Water enters a soft heart replica through this connector, which joins a rubbery inlet neck to a hose. The neck has 20 mm bore, a 1.3 mm wall and a straight length of 22 mm. With its mouth as datum, a band clamp 8 mm wide sits from 1.5 to 9.5 mm inside, and two stand jaws press on the neck from 12 to 20 mm inside, with about 14 N each. The hose on the other side has 15.9 mm bore and is 25.4 mm outside. Pressure peaks at 27 kPa every second, which pushes neck and connector apart with about 9 N. A 1.67 mm catheter passes through. One is needed per heart, 15 a year.

The neck is too soft to be clamped or held by itself, so the connector has to be its core. It is turned from acetal, which is stiff, takes no harm from water and cuts cleanly.

The nose is 20.4 mm in diameter, a light stretch for the neck, and 21 mm long, so that it backs both the clamp and the jaws. A 0.3 mm bead lies 10.5 mm in, just behind the clamp band, which would have to ride over it before the neck could slide off. A 25.4 mm collar, 2 mm thick, stops neck and hose.

The hose end is a 17 mm barb with two 16.9 mm ridges in the 15.9 mm bore. The passage is 13 mm, and opens to 16 mm inside the neck, which cuts the step to the neck's bore from 3.5 to 2 mm a side.

The model, in build123d:

```python
"""Neck coupler."""

from build123d import *

NECK_BORE = 20
TUBE_BORE = 15.9
RETURN_D = 25.4
BORE = 13  # it widens toward the nose's tip
BARB_CREST, BARB_TIP, BARB_PITCH, BARB_BACK, BARB_ROOT = 16.9, 15, 6, 1, 0.8  # for 5/8 in hose
SHORT_BARB = 17
NOSE_LENGTH, NOSE_GRIP, NOSE_BEAD_AT, NOSE_BEAD, COLLAR = 21, 0.2, -10.5, 0.3, 2  # the bead lies behind the clamp


def barb_profile(shoulder, length, way=1):
    """A hose barb that points from its shoulder along way, with two ridges."""
    stem, crest = TUBE_BORE / 2, BARB_CREST / 2
    ridge = length - BARB_PITCH + BARB_BACK
    points = [(stem + BARB_ROOT, 0), (stem, BARB_ROOT), (stem, ridge - BARB_PITCH - BARB_BACK), (crest, ridge - BARB_PITCH), (stem, ridge - BARB_BACK), (crest, ridge), (BARB_TIP / 2, length)]
    return [(r, shoulder + way * z) for r, z in points][::way]


def spigot_profile(shoulder, length, d, way=-1):
    """A plain spigot with a lead-in."""
    return [(r, shoulder + way * z) for r, z in ((d / 2, 0), (d / 2, length - 0.8), (d / 2 - 0.5, length))][::way]


def turned(outside, inside=None):
    inside = inside or [(0, outside[0][1]), (0, outside[-1][1])]
    with BuildPart() as piece:
        with BuildSketch(Plane.XZ):
            Polygon(*outside, *inside[::-1], align=None)
        revolve()
    return piece.part


def neck_coupler_profile():
    r = NECK_BORE / 2 + NOSE_GRIP
    *tip, root = spigot_profile(0, NOSE_LENGTH, 2 * r)
    outside = [*tip, (r, NOSE_BEAD_AT - 3), (r + NOSE_BEAD, NOSE_BEAD_AT), (r, NOSE_BEAD_AT + 0.6), root, (RETURN_D / 2, 0), (RETURN_D / 2, COLLAR), *barb_profile(COLLAR, SHORT_BARB)]
    return outside, [(NECK_BORE / 2 - 2, -NOSE_LENGTH), (BORE / 2, -NOSE_LENGTH + 8), (BORE / 2, COLLAR + SHORT_BARB)]


result = turned(*neck_coupler_profile())
```
